One rear corner of a robot's upper body needs a cover, 1,200 a year, flush with its neighbours round a vertical corner of 48 mm radius. Lengths run from that arc's centre toward the middle of the rear face; heights are from the floor. A removable hatch begins at 123 mm, and the side cover begins at the arc's far end. Behind the cover a metal head of 45 mm radius, 254 to 292 mm high, has M4 threads at 5 and 18 mm, 284 mm up. A bumper hides everything above 274 mm; the deck's underside is at 295 mm. A signal lamp of 42 x 22 mm sits at 83 mm, 237 mm up; its 68 x 22 mm board has holes 58 mm apart and lies 10 mm behind the face. A laser scanner, whose neck has a radius of 37 mm, hangs 29 mm inward from the arc's centre in both directions. It needs a free view below 210 mm, and shade from above. Its body, 102 mm wide, sits over the neck with its underside at 222 mm.

The cover combines a visible skin, a lamp mount and a roof over the scan slot, so I mould it in one piece of PC-ABS, which is tough against knocks.

Everything is drawn square to the rear face, with 3 mm walls. The floor at 218 mm is 3.5 mm thick at the face, and both its sides lean by 0.6° so that it leaves the mould; beside the hatch this thins it to 2 mm at its inner edge. A notch of 46 mm radius clears the scanner's neck by 9 mm. The notch's rim reaches under the scanner's body with 0.8 mm to spare; a 4 mm floor would leave only 0.3 mm, which moulding tolerance can use up. A thin rib hangs from the floor to 210 mm, the lowest height allowed, and shades the scanner.

The lamp window is 0.6 mm larger than the lamp. Two bosses, 7 mm high behind the 3 mm wall, put its board at the required depth.

Two 6.42 mm holes at the metal head take pressed-in steel sleeves, so the screws clamp on steel and the plastic doesn't creep. They and the gate's mark lie under the bumper. Above the lamp is a finger recess, 22 mm deep. Its end wall beside the hatch is the thinnest wall: the seam leaves it 1.5 mm at the face and 2 mm at the back.

The part in CadQuery (millimetres):

```python
"""Scanner corner.

The origin lies on the floor under the robot's middle, and the rear face looks toward -y, at y = -392.
The centre of the corner's arc is at x = 234, y = -344; the brief's lengths run from there toward -x.
"""

from math import radians, sqrt, tan
import cadquery as cq

HALF_W, HALF_L, CORNER_R = 282, 392, 48
DECK_Z = 300
UPPER_Z = 218
CORNER_TOP = 291.5
WALL = 3
SEAM = 1
COVER_DRAFT, FLOOR_T = 0.6, 3.5  # the floor passes 0.8 under the scanner's body
CREASE = 171  # this and the next are measured from the corner along a face
SCOOP_END, LAMP_AT, SHELL_SCREWS_AT = 78, 131, (66, 53)
SCOOP_Z, SCOOP_DEPTH, SCOOP_LAND = 253.5, 22, 2
SHELL_SCREW_Z = 284
LAMP_W = 42
LAMP_H = 22
LAMP_R = 6
LAMP_Z = 237
BOSS_H, BOSS_D, BOSS_PILOT = 7, 6.4, 2.3  # for the small boards
LAMP_PITCH = 58
COLLAR_IN, COLLAR_Z, COLLAR_LONG = 7, 210, 85
SLOT_DEPTH = 72
GUSSET_FOOT = 158
SHELL_LIMITER = (6.5, 10)
LIMITER_PRESS = 0.08
SCANNER_X = 205
SCANNER_Y = 315
SCANNER_NOTCH = 46
BAND_DEPTH = 80


def band(depth, bottom, top, bottom_way=0, top_way=0):
    """The rounded corner, set in by the depth; its levels fall (way -1) or rise (way 1) from the face toward the inside."""
    slope = tan(radians(COVER_DRAFT))
    profile = [
        (depth - HALF_L, bottom + bottom_way * slope * depth),
        (BAND_DEPTH - HALF_L, bottom + bottom_way * slope * BAND_DEPTH),
        (BAND_DEPTH - HALF_L, top + top_way * slope * BAND_DEPTH),
        (depth - HALF_L, top + top_way * slope * depth),
    ]
    return (
        cq.Workplane("YZ", origin=(HALF_W - CREASE, 0, 0))
        .polyline(profile)
        .close()
        .extrude(CREASE - depth)
        .edges("|Z and >(1,-1,0)")
        .fillet(CORNER_R - depth)
    )


def scoop(wall):
    """The finger scoop, or the inside of the wall round it."""
    sections = []
    for depth in (-1, SCOOP_DEPTH + wall):
        lean, foot = depth * tan(radians(2)), SCOOP_Z + depth - wall * sqrt(2)
        x0 = HALF_W - CREASE + SCOOP_LAND - wall + lean
        x1 = HALF_W - SCOOP_END + wall - lean
        y = depth - HALF_L
        points = [(x0, y, foot), (x1, y, foot), (x1, y, DECK_Z), (x0, y, DECK_Z)]
        sections.append(cq.Wire.makePolygon([cq.Vector(*p) for p in points], close=True))
    return cq.Workplane(obj=cq.Solid.makeLoft(sections))


def collar():
    """A low rib under the floor that shades the scanner."""
    reach = (
        cq.Workplane("XY", origin=(HALF_W - COLLAR_LONG, -HALF_L, COLLAR_Z))
        .box(COLLAR_LONG, CORNER_R, UPPER_Z + 1 - COLLAR_Z, centered=False)
    )
    return (
        band(0, UPPER_Z, UPPER_Z + 1, bottom_way=-1)
        .union(band(COLLAR_IN, COLLAR_Z, UPPER_Z + 1))
        .cut(band(COLLAR_IN + WALL - 1, COLLAR_Z, UPPER_Z + 1))
        .intersect(reach)
    )


def boss(x):
    """Where a screw of a small board stands."""
    return (
        cq.Workplane("XY", origin=(x, WALL - HALF_L, LAMP_Z))
        .polyline([
            (BOSS_PILOT / 2, 0),
            (BOSS_D / 2, 0),
            (BOSS_D / 2 - BOSS_H / 70, BOSS_H),
            (BOSS_PILOT / 2 + BOSS_H / 110, BOSS_H),
        ])
        .close()
        .revolve(360, (0, 0, 0), (0, 1, 0))
    )


# the upper band: finger scoop, and the floor over the scan slot
inside = band(WALL, UPPER_Z + FLOOR_T, DECK_Z, bottom_way=-1).cut(scoop(WALL))
part = (
    band(0, UPPER_Z, CORNER_TOP, bottom_way=1, top_way=-1)
    .cut(scoop(0))
    .cut(inside)
    .union(collar())
)

# the part of the plan that belongs to the corner
seam_x = HALF_W - CREASE + 0.5
share = (
    cq.Workplane("XY", origin=(0, 0, COLLAR_Z - 1))
    .polyline([
        (seam_x, -HALF_L - 1),
        (HALF_W + 1, -HALF_L - 1),
        (HALF_W + 1, CORNER_R - SEAM - HALF_L),
        (HALF_W - WALL - 1, CORNER_R - SEAM - HALF_L),
        (GUSSET_FOOT, SLOT_DEPTH + SEAM - HALF_L),
        (seam_x + (SLOT_DEPTH + SEAM + 1) / (BAND_DEPTH + 1), SLOT_DEPTH + SEAM - HALF_L),
    ])
    .close()
    .extrude(DECK_Z - COLLAR_Z + 1)
)
part = part.intersect(share)

scanner_notch = (
    cq.Workplane("XY", origin=(SCANNER_X, -SCANNER_Y, COLLAR_Z - 1))
    .circle(SCANNER_NOTCH)
    .extrude(UPPER_Z + FLOOR_T + 1 - (COLLAR_Z - 1))
)
part = part.cut(scanner_notch)

lamp_x = HALF_W - LAMP_AT
lamp_window = (
    cq.Workplane("XZ", origin=(lamp_x, -HALF_L, LAMP_Z))
    .rect(LAMP_W + 0.6, LAMP_H + 0.6)
    .extrude(-WALL)
    .edges("|Y")
    .fillet(LAMP_R + 0.2)
)
part = part.cut(lamp_window)

for x in (lamp_x - LAMP_PITCH / 2, lamp_x + LAMP_PITCH / 2):
    part = part.union(boss(x))

shell_screws = (
    cq.Workplane("XZ", origin=(0, -HALF_L, 0))
    .pushPoints([(HALF_W - at, SHELL_SCREW_Z) for at in SHELL_SCREWS_AT])
    .circle((SHELL_LIMITER[0] - LIMITER_PRESS) / 2)
    .extrude(-WALL)
)
part = part.cut(shell_screws)

result = part
```
